This housing splits a suction pool cleaner's water between two drive tubes. Datum: a point 38 mm above the floor, from which the main line climbs at 42° toward the hose.

- Two ASA tubes, 33 mm outside, 29 mm bore, end 111 mm up the line, 24 mm above and below it.
- A 26° wedge rocks 12° each way about a cross axis at 90 mm, shutting each tube in turn. It is 76 mm long with a 2.5 mm nose radius, 49 mm wide there and 51 mm at its end.
- A retaining plate lies square to the line at 8.8 to 11.8 mm.
- An ASA base, flange top 26.4 mm above the floor, closes the front, which faces away from the hose, on a plane 57.5 mm from the wedge's axis, sloping at 63°. An opening in its flange, 62 mm wide and ending 39 mm from the datum toward the hose, lets this housing's side walls down to 17.5 mm above the floor.
- Barbed straps, 13 × 4 mm, arrive from the hose side 46.5 mm above and 50 mm below the line. They catch at 114.8 and 61.3 mm.

Surge is 1 bar; knocks put about 6 N m on the upper tube. Chlorine, sun. 40,000 a year.

The tubes and base are ASA, so I mould this in ASA too: it stands sun and can be solvent-cemented to both.

The wedge is 13° to each side of its middle and rocks 12°, so the seats lie at 25°. A notch of 2.55 mm radius takes its nose and saves a pin. The chamber is 51 mm wide at the notch, about 0.9 mm clear on each side.

I leave the front open for the base to close, so one straight core can draw the chamber. The outside parts into two side halves, and slides form the tube sockets and strap slots.

Each socket is 22 mm deep with a wall of about 2.8 mm. From it a passage narrows smoothly from the tube's 29 mm bore down to the seat. A web and cross ribs tie the sockets together against the 6 N m. Each strap enters a ribbed sleeve with side windows 4.6 mm long, in which its barbs catch and can be pressed free.

The model, in CadQuery:

```python
"""Valve body. The origin is on the floor, 38 mm straight under the datum; x runs toward the hose and z up.
A station is a distance from the datum up the main line; a rise is a distance above that line, square to it.
The flapper is the rocking wedge. The float strap is the upper strap, the weight strap the lower."""

import math
import cadquery as cq

LEAN = 42
AXIS_Z = 38
DRAFT = 1
CORE_DRAFT = 0.6
WALL = 3
PLAY = 0.3
CEMENT = 0.05
LEAD_IN = 0.6
TUBE_D, TUBE_WALL, TUBE_RISE = 33, 2, 24
SOCKET_R, SOCKET_DEPTH = 19.5, 22
BODY_TOP = 133
TUBE_AT = BODY_TOP - SOCKET_DEPTH
FLANGE_TOP = 26.4
APEX, SEAT_ANGLE, NOTCH_R = 90, 25, 2.55
CORE_SLOPE, CHAMBER_HALF, CHAMBER_FRONT, FRONT_BOW, LEDGE = 63, 25.5, 63, 3.5, 1.5
ROOF_WALL, SIDE_WALL = 3.5, 4.1
PORT_AT, PORT_RISE, PORT_R = 24, 21.8, 11.3
FLAPPER_LENGTH = 76
FLAPPER_PLAY = 0.7
RAIL_HIGH = 1.5
PLATE_AT = APEX - FLAPPER_LENGTH - FLAPPER_PLAY - RAIL_HIGH
TAB_Z = 17.5
SHIELD_AT, ROOF_LAP, TONGUE_LONG, TONGUE_THICK, TONGUE_TAPER = 57.5, 3, 2.4, 1.5, 15
OPENING_BACK, BEAD_BACK, BEAD_HALF = 39.2, 44.3, 34
FINS = [([(-54, 40), (15, 49), (60, 65)], [(-49, 0), (-45, 24), (-30, 47), (12, 49), (54, 28)]),
        ([(-44, 53), (15, 63.5), (70, 92)], [(-38, 0), (-35, 22), (-22, 42), (18, 44), (66, 27)])]
FIN_ROOT = 4
SIDE_RIBS = [(33, 42, 60), (40, 46, 65)]  # z, from x, to x
SHOULDER_R = 4
SPINE, SPINE_THICK = [(27, 38), (106, 43.6)], 2.4  # station and rise of the rib along the upper leg
SOCKET_RIB_RISE, SOCKET_RIB_HALF = -15, 22
STRAP_WIDE, STRAP_THICK, STRAP_RISE = 13, 4, 46.5
SLEEVE_WALL, RIB_R, RIB_RISE, RIB_THICK, RIB_PITCH = 2.4, 18, 38, 3.6, 8
CATCH_WINDOW = 4.6
BODY_ANCHOR = (107, BODY_TOP)
HEEL_ANCHOR = (53, 75)
BODY_RIBS_AT = 108.5
HEEL_RIBS_AT = 55
HEEL_RISE = -50


def tan(degrees):
    return math.tan(math.radians(degrees))


def polar(radius, degrees):
    return radius * math.cos(math.radians(degrees)), radius * math.sin(math.radians(degrees))


def sloping(degrees):
    """The direction that climbs toward +x at that angle."""
    return cq.Vector(polar(1, degrees)[0], 0, polar(1, degrees)[1])


ALONG, ABOVE, CORE_DRAW = sloping(LEAN), sloping(LEAN + 90), sloping(CORE_SLOPE) * -1
TUBES = cq.Plane((0, 0, AXIS_Z), ABOVE, ALONG)  # x is the rise, z the station
SIDE = cq.Plane((0, 0, AXIS_Z), ALONG, (0, -1, 0))  # x is the station, y the rise


def spot(station, rise=0):
    return TUBES.origin + ALONG * station + ABOVE * rise


def place(station, rise=0):
    return cq.Location(TUBES) * cq.Location((rise, 0, station))


VALVE = cq.Plane(spot(APEX), ALONG * -1, (0, 1, 0))
CORE = cq.Plane(spot(APEX), sloping(CORE_SLOPE + 90), CORE_DRAW)
HEEL = cq.Plane(spot(0, HEEL_RISE + STRAP_RISE), ABOVE, ALONG)


def offset(plane, distance):
    """The plane moved along its normal."""
    return cq.Plane(plane.origin + plane.zDir * distance, plane.xDir, plane.zDir)


def beyond(plane):
    """All that lies on the upper side of a plane."""
    return cq.Workplane(plane).rect(800, 800).extrude(400)


def outline(points, plane="XZ"):
    return cq.Workplane(plane).polyline(points).close()


def disk(plane, x, radius):
    return cq.Workplane(plane).moveTo(x, 0).circle(radius)


def oblong(plane, x0, x1, half):
    return outline([(x0, -half), (x1, -half), (x1, half), (x0, half)], plane)


def lofted(wires):
    return cq.Workplane(obj=cq.Solid.makeLoft(wires, True))


def lozenge(plane, x, half, root):
    """A rib's section, thickest at the mould's parting y = 0."""
    tip = root / 2 - half * tan(DRAFT)
    return outline([(x - root / 2, 0), (x - tip, -half), (x + tip, -half), (x + root / 2, 0), (x + tip, half), (x - tip, half)], plane)


def vee(plane, nose, half_angle, length):
    """A wedge with a round nose, opening toward +x."""
    (x0, y0), (dx, dy) = polar(nose, 90 + half_angle), polar(length, half_angle)
    return (
        cq.Workplane(plane)
        .moveTo(x0, y0)
        .lineTo(x0 + dx, y0 + dy)
        .lineTo(x0 + dx, -y0 - dy)
        .lineTo(x0, -y0)
        .threePointArc((-nose, 0), (x0, y0))
        .close()
    )


def tapered_block(frame, x0, x1, half, z0, z1, draft=DRAFT):
    """A block on a frame, of its stated size at z0 and smaller by the draft at z1."""
    less = abs(z1 - z0) * tan(draft)
    return lofted([oblong(offset(frame, z0), x0, x1, half).val(),
                   oblong(offset(frame, z1), x0 + less, x1 - less, half - less).val()])


def turned(points):
    """The solid of a (radius, z) outline about the z axis."""
    return outline(points).revolve(360, (0, 0, 0), (0, 1, 0))


def socket_bore():
    """A cement socket with its floor at z = 0, run on past the mouth."""
    floor = TUBE_D / 2 + CEMENT
    mouth = floor + SOCKET_DEPTH * tan(0.5)
    return turned([(0, 0), (floor, 0), (mouth, SOCKET_DEPTH - LEAD_IN), (mouth + 2 * LEAD_IN, SOCKET_DEPTH + LEAD_IN),
                   (0, SOCKET_DEPTH + LEAD_IN)])


def anchor_rib():
    """One of the round ribs that carry a strap's sleeve."""
    edge = RIB_THICK / 2 - 0.6
    return (
        cq.Workplane("XZ")
        .moveTo(RIB_R - 0.5, edge)
        .lineTo(0, RIB_THICK / 2 + 0.4)
        .lineTo(0, -RIB_THICK / 2 - 0.4)
        .lineTo(RIB_R - 0.5, -edge)
        .threePointArc((RIB_R, 0), (RIB_R - 0.5, edge))
        .close()
        .revolve(360, (0, 0, 0), (0, 1, 0))
    )


def catch_at(ribs_at, way):
    """The station at which a strap's barbs catch, behind the middle rib of an anchor that it enters that way."""
    return ribs_at + RIB_PITCH + way * (RIB_PITCH - CATCH_WINDOW) / 2


def anchor_sleeve(frame, side, start, end, root, ribs_at, way):
    """The sleeve round a strap's end, from its root on the piece to just over the strap, with a window for each barb."""
    top, catch = STRAP_RISE + STRAP_THICK / 2 + PLAY + SLEEVE_WALL, catch_at(ribs_at, way)
    across = cq.Plane(frame.origin, frame.zDir, frame.yDir)
    sleeve = outline([(start, side * root), (end, side * root), (end, side * top), (start, side * top)], across).extrude(
        STRAP_WIDE / 2 + PLAY + SLEEVE_WALL, both=True, taper=DRAFT)
    window = (
        cq.Workplane(across)
        .moveTo(catch + way * CATCH_WINDOW / 2, side * STRAP_RISE)
        .rect(CATCH_WINDOW, STRAP_THICK)
        .extrude(STRAP_WIDE, both=True)
    )
    return sleeve.cut(window)


def strap_slot(frame, side, mouth, far):
    """The slot for a strap, narrowest at its far end."""
    half, way = STRAP_THICK / 2 + 0.05, math.copysign(1, mouth - far)
    return tapered_block(frame, side * STRAP_RISE - half, side * STRAP_RISE + half, STRAP_WIDE / 2 + 0.1, far - way * 3, mouth + way * 4, -0.5)


def chamber_prism(front, side, corner):
    """The chamber as its core leaves it, grown at the front and the sides."""
    sections = []
    for depth in (-20, 170):
        half, nose = CHAMBER_HALF + side + depth * tan(CORE_DRAFT), CHAMBER_FRONT + front + depth * tan(DRAFT)
        wire = (
            cq.Workplane("XY")
            .moveTo(nose - FRONT_BOW, half)
            .lineTo(-40, half)
            .lineTo(-40, -half)
            .lineTo(nose - FRONT_BOW, -half)
            .threePointArc((nose, 0), (nose - FRONT_BOW, half))
            .close()
            .val()
        )
        face = cq.Face.makeFromWires(wire)
        face = face.fillet2D(corner, [v for v in face.Vertices() if v.X > 0])
        sections.append(face.outerWire().moved(cq.Location(offset(CORE, depth))))
    return lofted(sections)


def chamber():
    """The room of the flapper between the two seats, and the wider mouth in which the plate slides up to its ledges. It is open to the front."""
    past_plate = beyond(offset(TUBES, PLATE_AT))
    mouth = chamber_prism(40, LEDGE, 1).cut(past_plate)
    return (
        chamber_prism(39, 0, 1)
        .intersect(past_plate)
        .union(mouth)
        .intersect(vee(VALVE, NOTCH_R, SEAT_ANGLE, 220).extrude(40, both=True))
    )


def body_leg(side, grow_top, grow_port):
    """The cone from a tube's socket down to its seat, or the passage in it."""
    return lofted([disk(offset(TUBES, TUBE_AT + 1), side * TUBE_RISE, TUBE_D / 2 - TUBE_WALL + grow_top).val(),
                   disk(offset(TUBES, PORT_AT - 2 * grow_port), side * PORT_RISE, PORT_R + grow_port).val()])


def body_bores():
    """All that is open toward the tubes: sockets, passages and the float strap's slot."""
    bores = tapered_block(TUBES, -62, 62, 26, BODY_TOP, BODY_TOP + 10, 0)
    for side in (1, -1):
        bores = bores.union(socket_bore().val().moved(place(TUBE_AT, side * TUBE_RISE)))
        bores = bores.union(body_leg(side, 0, 0))
    return bores.union(strap_slot(TUBES, 1, BODY_ANCHOR[1], BODY_ANCHOR[0]))


def heel_slot():
    return strap_slot(HEEL, -1, HEEL_ANCHOR[1], HEEL_ANCHOR[0])


def fin(side_line, edge):
    under = [(x, z - FIN_ROOT) for x, z in side_line]
    blade = (
        cq.Workplane("XZ")
        .moveTo(*side_line[0])
        .threePointArc(side_line[1], side_line[2])
        .lineTo(*under[2])
        .threePointArc(under[1], under[0])
        .close()
        .extrude(55, both=True, taper=0.8)
    )
    left = [(x, -y) for x, y in edge]
    plan = (
        cq.Workplane("XY")
        .moveTo(*left[1])
        .threePointArc(edge[0], edge[1])
        .lineTo(*edge[2])
        .threePointArc(edge[3], edge[4])
        .lineTo(*left[4])
        .threePointArc(left[3], left[2])
        .close()
        .extrude(120)
    )
    return blade.intersect(plan)


def housing():
    """The wedge-shaped housing with its two swept fins, solid."""
    roof_normal = sloping(LEAN - SEAT_ANGLE + 90)
    shape = (
        vee(VALVE, NOTCH_R + ROOF_WALL, SEAT_ANGLE, 150)
        .extrude(40, both=True, taper=DRAFT)
        .intersect(chamber_prism(WALL, SIDE_WALL, SHOULDER_R + 1))
        .intersect(beyond(cq.Plane((0, 0, TAB_Z - 1), (1, 0, 0), (0, 0, 1))))
    )
    shape = (
        shape.faces()
        .filter(lambda face: face.normalAt().dot(roof_normal) > 0.99)
        .edges()
        .filter(lambda edge: abs(edge.Center().y) > 1 and edge.Center().x < spot(APEX).x - 20)
        .fillet(SHOULDER_R)
    )
    for side_line, edge in FINS:
        shape = shape.union(fin(side_line, edge))
    return shape


def ahead_of_seam(gap=0.0):
    """All that lies in front of the cemented seam between the body and its front wall. At the roof the body laps over the wall."""
    def ahead_of(back):
        return outline([(back, 0), (back + 150 * tan(0.7), -150), (300, -150), (300, 150), (back + 150 * tan(0.7), 150)],
                       CORE).extrude(300, both=True)

    return (
        ahead_of(SHIELD_AT - gap)
        .intersect(vee(VALVE, NOTCH_R + ROOF_WALL / 2 + gap, SEAT_ANGLE, 260).extrude(70, both=True, taper=DRAFT))
        .union(ahead_of(SHIELD_AT + ROOF_LAP - gap))
    )


def seam_tongues():
    """The inner half of each side wall runs on into the front wall"""
    sections = []
    for depth in (-20, 170):
        half = CHAMBER_HALF + LEDGE + TONGUE_THICK + depth * tan(CORE_DRAFT)
        side = [(SHIELD_AT + run, half - run * tan(TONGUE_TAPER)) for run in (-0.5, TONGUE_LONG)]
        sections.append(outline(side + [(x, -y) for x, y in side[::-1]], offset(CORE, depth)).val())
    return (
        lofted(sections)
        .intersect(vee(VALVE, NOTCH_R + ROOF_WALL / 2 + 0.1, SEAT_ANGLE, 220).extrude(40, both=True))
        .cut(chamber_prism(40, PLAY, 1))
    )


def under_flange_top(gap=0.0):
    """All under the flange's upper face, which is crowned for draft."""
    crown, edge = FLANGE_TOP + gap, FLANGE_TOP + gap - 70 * tan(0.8)
    return outline([(-70, 0), (70, 0), (70, edge), (0, crown), (-70, edge)], "YZ").extrude(70, both=True)


def body_skin():
    """The valve body's outside, solid."""
    skin = housing()
    for side in (1, -1):
        socket = turned([(0, -5), (TUBE_D / 2, -5), (SOCKET_R, -1), (SOCKET_R, SOCKET_DEPTH + 1), (0, SOCKET_DEPTH + 1)])
        skin = skin.union(body_leg(side, 3.4, WALL))
        skin = skin.union(socket.val().moved(place(TUBE_AT, side * TUBE_RISE)))
    # web and cross ribs between the sockets
    skin = skin.union(outline([(APEX - 5, -9), (BODY_TOP + 1, -9), (BODY_TOP + 1, 9), (APEX - 5, 9)], SIDE).extrude(WALL / 2, both=True))
    for k in (1, 2):
        skin = skin.union(lozenge(cq.Plane(spot(0), ALONG, ABOVE), BODY_RIBS_AT + k * RIB_PITCH, 14, WALL).extrude(13, both=True))
    # the spine along the upper leg, and the ribs along the lower socket
    skin = skin.union(outline([*SPINE, *[(station, rise - 4) for station, rise in SPINE[::-1]]], SIDE)
                      .extrude(SPINE_THICK / 2, both=True, taper=5))
    skin = skin.union(lozenge(offset(TUBES, APEX - 20), SOCKET_RIB_RISE, SOCKET_RIB_HALF, WALL + 0.4).extrude(BODY_TOP - APEX + 21))
    # anchor of the float strap
    skin = skin.union(anchor_sleeve(TUBES, 1, BODY_ANCHOR[0], BODY_ANCHOR[1] + 1, 38, BODY_RIBS_AT, -1))
    for k in range(3):
        skin = skin.union(anchor_rib().val().moved(place(BODY_RIBS_AT + k * RIB_PITCH, RIB_RISE)))
    # anchor of the weight strap, and the web that hangs it from the lower leg
    skin = skin.union(anchor_sleeve(HEEL, -1, *HEEL_ANCHOR, STRAP_RISE - 4.6, HEEL_RIBS_AT, -1))
    for k in range(3):
        skin = skin.union(anchor_rib().val().moved(cq.Location(HEEL) * cq.Location((-RIB_RISE, 0, HEEL_RIBS_AT + k * RIB_PITCH))))
    skin = skin.union(outline([(HEEL_ANCHOR[0] + 2, -34), (HEEL_ANCHOR[0] + 2, HEEL_RISE + 4), (TUBE_AT - 14, HEEL_RISE + 4),
                               (TUBE_AT - 3, -40), (TUBE_AT - 3, -34)], SIDE).extrude(WALL / 2, both=True))
    for z, x0, x1 in SIDE_RIBS:
        rib = lozenge(cq.Plane((x0 - 5, 0, z), (0, 0, -1), (1, 0, 0)), 0, 36, WALL + 0.4).extrude(x1 - x0 + 6)
        plan = outline([(x0 - 4, -34), (x1 - 4, -29), (x1, -14), (x1 + 0.4, 0), (x1, 14), (x1 - 4, 29), (x0 - 4, 34), (x0 - 4.8, 0)],
                       "XY").extrude(60)
        skin = skin.union(rib.intersect(plan))
    # the bead on which the body stands on its base, along both sides and round the back
    foot = FLANGE_TOP - 0.4
    side = [(BEAD_HALF, foot), (BEAD_HALF, foot + 1.2), (BEAD_HALF - 5, foot + 3)]
    bead = outline(side + [(-y, z) for y, z in side[::-1]], cq.Plane((-40, 0, 0), (0, 1, 0), (1, 0, 0))).extrude(100)
    corner = BEAD_BACK - 40 * tan(DRAFT)
    plan = outline([(-41, -40), (corner, -40), (BEAD_BACK, 0), (corner, 40), (-41, 40)], "XY").extrude(40)
    return skin.union(bead.intersect(plan))


def body_mouth():
    """All that is open toward the foot. The side walls reach down through the base; the back wall stands on it."""
    step = OPENING_BACK - 2
    heel = (
        outline([(step + 2, FLANGE_TOP + 2 * tan(LEAN - 2)), (69, FLANGE_TOP + 2), (69, TAB_Z - 1),
                 (step - (FLANGE_TOP - TAB_Z + 1) / tan(LEAN - 2), TAB_Z - 1)])
        .extrude(69, both=True)
        .intersect(under_flange_top(CEMENT))
    )
    return (
        ahead_of_seam(CEMENT)
        .cut(seam_tongues())
        .union(cq.Workplane("XY", origin=(0, 0, TAB_Z - 200)).box(400, 280, 200, centered=(True, True, False)))
        .union(heel)
        .union(chamber())
    )


result = body_skin().cut(body_mouth()).cut(body_bores()).cut(heel_slot())
```
